Background: the front opening of a machine column is closed at its foot and its head by 3 mm sheet panels. A horizontal bar behind each panel takes the screws.

Requirements:
- Fits between two upright bars 867 mm apart, to which it is joined.
- Foot panel: five M6 screws in a row, at the centre and 190 and 385 mm to either side.
- Head panel: one M6 screw at the centre.
- One piece must serve both places.
- Behind the head panel a frame leaves 12.7 mm of depth.
- Load: a panel of about 3 kg at the foot, and hands pressing on it.
- 40 a year.

The panels weigh little, so thread length and the depth behind the head panel decide the section. Flat bar of S235, 25.4 × 9.525 mm, gives an M6 screw more than one and a half diameters of thread. It stays 3.2 mm clear of the frame behind.

The bar is sawn to 867 mm, drilled in a jig and tapped. All five holes go into every bar. At the head only the middle one is used, which costs four spare threads but saves a second part and jig.

The holes lie on the centreline, so the bar fits either way up and either way round.

The part in CadQuery (millimetres):

```python
"""Cross bar."""

import cadquery as cq

T8 = 7.94
HALF = 470
INNER = HALF - T8
BAR_W = 28.575
CROSS_H = 25.4
CROSS_T = 9.525
BAR_IN = INNER - BAR_W
CROSS_HOLES = (-385, -190, 0, 190, 385)


result = (
    cq.Workplane("XY")
    .box(2 * BAR_IN, CROSS_H, CROSS_T)
    .faces(">Z")
    .workplane(origin=(0, 0, 0))
    .pushPoints([(x, 0) for x in CROSS_HOLES])
    .hole(6)
)
```
